- Aligns three plates of a stamping die: punch holder, sliding stripper and die plate.
- Datum: back of the punch holder; distances run toward the die.
- Holder: 20 mm thick, 22 mm H6 seat, counterbored 26 x 5.1 mm at the back and closed there by another plate.
- Stripper: bush with 20 mm bore, sliding 6 mm at each stroke.
- Die plate: 20 mm bush, 22 mm long. Its mouth is 85.8 mm from the datum when the strip's pilots first touch the strip, and the pin must already have entered.
- At the bottom of the stroke the space behind that bush ends 103.8 mm from the datum.
- 40 strokes a minute; bushes are bronze with graphite.
- 160 a year.

One straight pin through all three plates keeps punch and opening in line without relying on the shoes. It slides at every stroke, so it is 100Cr6, turned, hardened to 58 HRC and ground on both diameters.

The running diameter is 19.97 mm, a close fit in the 20 mm bushes. The seat is 22.03 mm, a light press in the holder. Making the seat larger than the running part lets the pin go in from the back without scuffing its guide surface.

Its length follows from the stroke. At 88 mm the tip is 2.2 mm inside the die bush when the pilots touch, its full diameter follows 2.8 mm later, and at the bottom it still has 15.8 mm of space ahead. The tip narrows by 1 mm a side over 5 mm to find the bush.

A head 25 mm in diameter and 5 mm high sits in the counterbore, trapped by the plate behind.

The part in FreeCAD (millimetres):

```python
"""Inner pin."""

import FreeCAD as App
import Part
from FreeCAD import Vector

PLAY = 0.03
TIGHT = 0.03
TRAVEL = 6
RESERVE = 2  # left behind the strippers at the bottom of the stroke
EDGE = 1
STRIPPER_T = 18
STRIPPER_BACK_T = 18
HOLDER_T = 20
GAP_Z = STRIPPER_T + STRIPPER_BACK_T
HOLDER_Z = GAP_Z + TRAVEL + RESERVE
PUNCH_BACK_Z = HOLDER_Z + HOLDER_T
COLLAR = 3
COLLAR_H = 5
PIN_D = 20
PIN_SEAT_D = 22
PIN_OUT = 24


def collar(d, z=0):
    """The end of a profile: a collar that stands on z."""
    return [(d + COLLAR, z + COLLAR_H), (d + COLLAR, z), (0, z)]


def nose(d, z, lead=EDGE, taper=EDGE):
    """The start of a profile: an end face at z with its lead-in."""
    return [(0, z), (d - 2 * taper, z), (d, z - lead)]


PIN = (nose(PIN_D - PLAY, PUNCH_BACK_Z + PIN_OUT, 5) + [(PIN_D - PLAY, HOLDER_T + 1)]
       + [(PIN_SEAT_D + TIGHT, HOLDER_T), (PIN_SEAT_D + TIGHT, COLLAR_H)] + collar(PIN_SEAT_D))

points = [Vector(d / 2, 0, z) for d, z in PIN]
profile = Part.Face(Part.makePolygon(points + [points[0]]))
piece = profile.revolve(Vector(0, 0, 0), Vector(0, 0, 1), 360)

result = piece
Part.show(result)
```
